This part turns a small gear motor's motion into the closing of a gripper's two fingers, and must hold them shut without power.

- Shaft: 4 mm, with a flat 1.5 mm from its centre. The part must slide along it, so that no thrust reaches the motor.
- Two phosphor bronze wheels, one on each side, axes 13 mm from the shaft's: 20 right-hand teeth, module 0.8, 5 mm wide. Each turns once for 20 turns of the shaft.
- Thrust bearings, 4 × 9 mm, stand at both ends, 12 mm apart.
- Torque: 0.25 N m, 0.5 peak. Thrust: 500 N peak.
- Slow, occasional motion with grease, in a humid greenhouse.
- 10 a year.

One turn per tooth means a single start. The wheels' pitch diameter is 16 mm, which leaves 10 mm for the worm at 13 mm centres. The lead angle is then atan(0.8 / 10) = 4.6 degrees, below the friction angle of greased steel on bronze, so it locks itself.

The thread is 11.6 mm outside and 8 mm at the root. That leaves 2 mm of steel round the bore. Hardening afterwards would distort so small a thread, so it is cut on 42CrMo4 bar already at 30 HRC, which wears less than the bronze wheels.

The bore is 4.03 mm, broached with a flat: it takes the torque and slides. The piece is 12 mm long, to fit between the bearings. A 2 mm chamfer on each end goes below the root, so the thread ends blunt, and 8 mm of full thread remains, over three pitches.

The part in build123d (millimetres):

```python
"""Worm. It slides on the flat of the motor's shaft, so its thrust goes into its own two bearings"""

import math
from build123d import *

INNER_PIVOT = (13, 73)
GRIP_SHAFT = 4
GRIP_FLAT = 1.5
MODULE = 0.8
WORM_TEETH = 20
WORM_L = 12
CUT = Mode.SUBTRACT
ON_BASE = (Align.CENTER, Align.CENTER, Align.MIN)
HERE = Location()


def rod(d, z0, z1, *places, mode=Mode.ADD):
    with Locations(*[at * Pos(0, 0, z0) for at in places or [HERE]]):
        Cylinder(d / 2, z1 - z0, align=ON_BASE, mode=mode)


LEAD, FLANK, BACKLASH = math.pi * MODULE, math.radians(20), 0.06
WHEEL_PITCH_D = MODULE * WORM_TEETH
WORM_PITCH_D = 2 * INNER_PIVOT[0] - WHEEL_PITCH_D
WORM_D, WORM_ROOT = WORM_PITCH_D + 2 * MODULE, WORM_PITCH_D - 2.5 * MODULE
WORM_CHAMFER = 2  # to below the root, so that the thread ends blunt


def worm_gap(d):
    return LEAD / 2 + BACKLASH + (d - WORM_PITCH_D) * math.tan(FLANK)


def worm_bore():
    with BuildSketch(mode=Mode.PRIVATE) as bore:
        Circle(GRIP_SHAFT / 2 + 0.015)
        with Locations((GRIP_FLAT + 1.02, 0)):
            Rectangle(2, GRIP_SHAFT, mode=CUT)
    return bore.sketch


start, over = -3 * LEAD, WORM_D + 0.4
with BuildSketch(Plane.XZ, mode=Mode.PRIVATE) as gap:
    Polygon(*[(d / 2, start + side * worm_gap(d) / 2) for d, side in ((WORM_ROOT, -1), (over, -1), (over, 1), (WORM_ROOT, 1))], align=None)
groove = sweep(gap.sketch, Helix(LEAD, LEAD, WORM_PITCH_D / 2, (0, 0, start)), is_frenet=True)
with BuildPart() as worm:
    rod(WORM_D, -WORM_L / 2, WORM_L / 2, Rot(0, 0, 45))
    chamfer(worm.edges().filter_by(GeomType.CIRCLE), WORM_CHAMFER)
    for k in range(6):
        add(Pos(0, 0, k * LEAD) * groove, mode=CUT)
    extrude(worm_bore(), WORM_L, both=True, mode=CUT)

result = worm.part
```
